In a ceiling scissor clamp this arm swings under a fixed upper arm, is pushed by hand over both edges of a T-bar's flange, grips the flange without play, and then holds up a 5 kg light, 25 N at each end, with no set at 1.5 times that. Heights are from the bar's underside: the flange is 0.5 to 0.8 mm thick and 23.8 to 25.4 mm wide, with rolled edges of 1 to 1.5 mm; tiles allow 5 mm above; the upper arm's flat underside is 0.9 mm down, and its round boss, 20.4 mm across there, narrows at 45° to a flat seat 3.1 mm down. An 8 mm round shoulder is the pivot, a 16 mm disc spring presses from below with up to 1,300 N, and with the arms 60° apart this one must clear a 25.4 mm bar lying midway between them; the yearly need is 20,000, for dry rooms.

This arm has to be a spring, because it must pass a 1.5 mm edge and still grip a 0.5 mm flange. I stamp it from annealed 0.9 mm C45 strip, then harden it, blast it clean and coat it with zinc flake. Pickling and zinc plating would put hydrogen into steel this hard, and it could crack later under the light.

A cup 0.9 mm deep sets its flat 1.3 mm below the upper arm. The dimples end 0.3 mm above the bar's underside, so the most they rise is 1.2 mm. I estimate 59 N and 1,080 MPa there, against a yield near 1,250 MPa, still to be tested.

The cup's floor is 20 mm across, so a long rim shares the bending. A relief of 1.5 mm radius at each wall's inner end lets the waist spring too. The pivot hole is 8.2 mm.

The channels are 3.9 mm high, with two bends of 1.35 mm radius and 26.5 mm between the walls. Their lips clear the rolled edge by 0.2 mm, so only the dimples touch. The lips start 15.5 mm out with 5 mm corners, which just clears the bar at 60°.

CAD program (CadQuery, mm):

```python
"""Lower blade: the underside of its flat is z = 0, 3.1 mm below the bar's underside, and the pivot is the z axis."""

from math import radians, tan
import cadquery as cq

SHEET = 0.9
BEND_R = 1.5 * SHEET
BLADE_L = 95
BLADE_W = 25.4
CHANNEL_W = 26.5  # between the walls
SLANT_Y = 12.5  # where the edge opposite a lip starts to fall away
SLANT_ANGLE = 28
SLANT_R = 20
CORNER_R = 5
LIP_L = 32
LIP_W = 10.4  # from the outside of the wall
RUNOUT = 2  # beside each wall the edge runs in to the start of the bend
RELIEF_L, RELIEF_X, RELIEF_R = 7, 6, 1.5  # on the lower blade it runs in to a round relief, whose waist springs
DIMPLE_X, DIMPLE_Y = 7.5, 30.5
DIMPLE_D, DIMPLE_H = 3, 1.4  # at the tip, and deep
GRIP_GAP = 0.3  # lower dimples to upper face: the lower blade springs over the rolled edges and pinches the flange
CUP_H = 2.2
FORM_R, ROOT_R = BEND_R, 0.4  # outside and inside the corners of cup and dimples
BLADE_PLAY = 1.3  # between the blades: room for the lower one to spring
LOWER_CUP_D, LOWER_CUP_H = 20, CUP_H - BLADE_PLAY  # wide, so that a long rim takes the bending
LOWER_GAP = BLADE_PLAY + SHEET + GRIP_GAP + DIMPLE_H  # lower lips stand below the upper ones, so that shallow dimples reach
PIVOT_D = 8  # the shoulder that the lower blade turns on
PIVOT_HOLE = PIVOT_D + 0.2  # round, to turn on the shoulder
EDGE_X, WALL_X, END_Y = BLADE_W / 2, CHANNEL_W / 2, BLADE_L / 2
LIP_X, LIP_Y = WALL_X + SHEET - LIP_W, END_Y - LIP_L
RELIEF_Y = LIP_Y - RELIEF_L
TIP_X = (END_Y - SLANT_Y) * tan(radians(SLANT_ANGLE)) - EDGE_X


def at(*points):
    """Those vertices or edges that lie at the given points."""
    nearest = [cq.selectors.NearestToPointSelector(point) for point in points]
    return sum(nearest[1:], nearest[0])


def emboss(floor_d, depth):
    """A round hollow with walls at 45 degrees, pressed down from sheet whose underside is z = 0."""
    floor, mouth = floor_d / 2, floor_d / 2 + depth
    under = [(0, -depth), (floor, -depth), (mouth, 0), (mouth + FORM_R / 2, 0)]
    over = [(r, z + SHEET) for r, z in under]
    section = (
        cq.Sketch()
        .polygon([*under, *reversed(over), under[0]])
        .vertices(at(under[1], over[2]))
        .fillet(FORM_R)
        .reset()
        .vertices(at(under[2], over[1]))
        .fillet(ROOT_R)
        .reset()
    )
    return cq.Workplane("XZ").placeSketch(section).revolve(360, (0, 0, 0), (0, 1, 0))


def channel(gap, bend_r):
    """The wall and dimpled lip at one end of a blade."""
    top = gap + 2 * SHEET
    outside = [(WALL_X + SHEET, 0), (WALL_X + SHEET, top)]
    inside = [(WALL_X, top - SHEET), (WALL_X, SHEET)]
    root = WALL_X - bend_r - SHEET
    section = (
        cq.Sketch()
        .polygon([(root, 0), *outside, (LIP_X, top), (LIP_X, top - SHEET), *inside, (root, SHEET), (root, 0)])
        .vertices(at(*outside))
        .fillet(bend_r + SHEET)
        .reset()
        .vertices(at(*inside))
        .fillet(bend_r)
        .reset()
    )
    hook = (
        cq.Workplane("XZ", origin=(0, END_Y, 0))
        .placeSketch(section)
        .extrude(LIP_L)
        .edges("|Z")
        .edges("<X")
        .fillet(CORNER_R)
    )
    opening = (
        cq.Workplane("XY", origin=(DIMPLE_X, DIMPLE_Y, top - SHEET))
        .circle(DIMPLE_D / 2 + DIMPLE_H + FORM_R / 2)
        .extrude(SHEET, both=True)
    )
    dimple = emboss(DIMPLE_D, DIMPLE_H).translate((DIMPLE_X, DIMPLE_Y, top - SHEET))
    return hook.cut(opening).union(dimple)


def blade(gap, bend_r, cup_d, cup_h):
    """A blade whose channels lie at +x +y and at -x -y."""
    fold_x = WALL_X - bend_r
    half = [(EDGE_X, LIP_Y - RUNOUT), (fold_x, LIP_Y), (fold_x, END_Y), (TIP_X, END_Y), (-EDGE_X, SLANT_Y)]
    other = [(-x, -y) for x, y in half]
    outline = (
        cq.Sketch()
        .polygon([*half, *other, half[0]])
        .vertices(at(half[0], half[3], other[0], other[3]))
        .fillet(CORNER_R)
        .reset()
        .vertices(at(half[4], other[4]))
        .fillet(SLANT_R)
        .reset()
        .circle(cup_d / 2 + cup_h + FORM_R / 2, mode="s")
    )
    hook = channel(gap, bend_r)
    return (
        cq.Workplane("XY")
        .placeSketch(outline)
        .extrude(SHEET)
        .union(emboss(cup_d, cup_h))
        .union(hook)
        .union(hook.rotate((0, 0, 0), (0, 0, 1), 180))
    )


pivot = cq.Workplane("XY").circle(PIVOT_HOLE / 2).extrude(2 * SHEET, both=True)

relief_outline = (
    cq.Sketch()
    .polygon([(EDGE_X, RELIEF_Y), (EDGE_X, LIP_Y), (RELIEF_X, LIP_Y), (EDGE_X, RELIEF_Y)])
    .vertices(at((RELIEF_X, LIP_Y)))
    .fillet(RELIEF_R)
    .reset()
)
relief = cq.Workplane("XY").placeSketch(relief_outline).extrude(SHEET)

lower = (
    blade(LOWER_GAP, BEND_R, LOWER_CUP_D, LOWER_CUP_H)
    .cut(pivot)
    .cut(relief)
    .cut(relief.rotate((0, 0, 0), (0, 0, 1), 180))
    .edges("|Z")
    .edges(at((EDGE_X, RELIEF_Y, SHEET / 2), (-EDGE_X, -RELIEF_Y, SHEET / 2)))
    .fillet(CORNER_R)
)

result = lower
```
